- Foot of a guard that keeps dropped screws and splinters out of a turbo pump below a vacuum chamber's floor.
- Datum: the pump's axis on the floor plate's top face.
- Pump opening in the plate: 70 mm bore, which must stay free.
- Four spacers with 7 mm bodies and M4 studs stand on this part and screw through it into the plate, on radius 38.5 mm, 90° apart.
- A wire-cloth sleeve, 85.1 mm inside, 0.5 mm wire, 42 mm high, has to stand round it. The guard's roof lies 40 mm above the spacers' feet.
- High vacuum; gets coated with film and is scoured and wiped with alcohol.
- 40 a year.

The part lies round the pump's mouth, so its bore equals the 70 mm opening and doesn't narrow it. Polluting the vacuum is not allowed and scouring is routine, which points to bare 304, turned from hollow bar.

The spacers need a seat from radius 35 to 42, so the upper disc is 85 mm across. That also makes it the register for the wire cloth, with 0.05 mm of play all round. The cloth is 2 mm taller than the spacers, so a flange of 93 mm lies 2 mm below the top: 7 mm thick under a total of 9. The cloth stands on this ledge and the roof closes it above.

Four 4.5 mm holes pass the M4 studs, so the spacers themselves clamp the ring and no further screws are needed. They are drilled in a jig. Two flats, 87 mm across, are milled on the flange.

CAD program (build123d, mm):

```python
"""Guard ring."""

from build123d import *

CLEAR = {1.6: 1.8, 3: 3.4, 4: 4.5, 5: 5.5, 8: 9, 10: 11}
PUMP_BORE = 70
GUARD_D = 85
GUARD_RING_T = 9
GUARD_SCREW_R = 38.5
GUARD_FLANGE_D = 93
GUARD_FLANGE_T = 7
GUARD_FLATS = 87
UP, DOWN = (Align.CENTER, Align.CENTER, Align.MIN), (Align.CENTER, Align.CENTER, Align.MAX)
FLIP = Rot(180, 0, 0)
SIDES = (-1, 1)


def ring_of(radius, count, start=0, z=0):
    return [Rot(0, 0, start + 360 * k / count) * Pos(radius, 0, z) for k in range(count)]


def each(frames, places):
    return [frame * place for frame in frames for place in places]


def flipped(places):
    return each(places, [FLIP])


GUARD_HOLES = ring_of(GUARD_SCREW_R, 4, 40)


def disc(diameter, low, high, mode=Mode.ADD):
    with Locations((0, 0, low)):
        Cylinder(diameter / 2, high - low, align=UP, mode=mode)


def bore(diameter, low, high):
    disc(diameter, low, high, Mode.SUBTRACT)


def slab(size, low, high, radius=0, place=Pos(), mode=Mode.ADD):
    with BuildSketch(Plane(place * Pos(0, 0, low))) as sketch:
        RectangleRounded(*size[:2], radius) if radius else Rectangle(*size[:2])
    extrude(sketch.sketch, high - low, mode=mode)


def pocket(size, low, high, radius=0, place=Pos()):
    slab(size, low, high, radius, place, Mode.SUBTRACT)


def flats(across, low, high, sides=SIDES):
    for side in sides:
        pocket((60, 10), low, high, place=Pos(0, side * (across / 2 + 5)))


def drill(places, diameter, depth):
    with Locations(*places):
        Cylinder(diameter / 2, depth, align=DOWN, mode=Mode.SUBTRACT)


with BuildPart() as ring:
    disc(GUARD_FLANGE_D, 0, GUARD_FLANGE_T)
    flats(GUARD_FLATS, 0, GUARD_FLANGE_T)
    disc(GUARD_D, 0, GUARD_RING_T)
    bore(PUMP_BORE, 0, GUARD_RING_T)
    drill(flipped(GUARD_HOLES), CLEAR[4], GUARD_RING_T)

result = ring.part
```
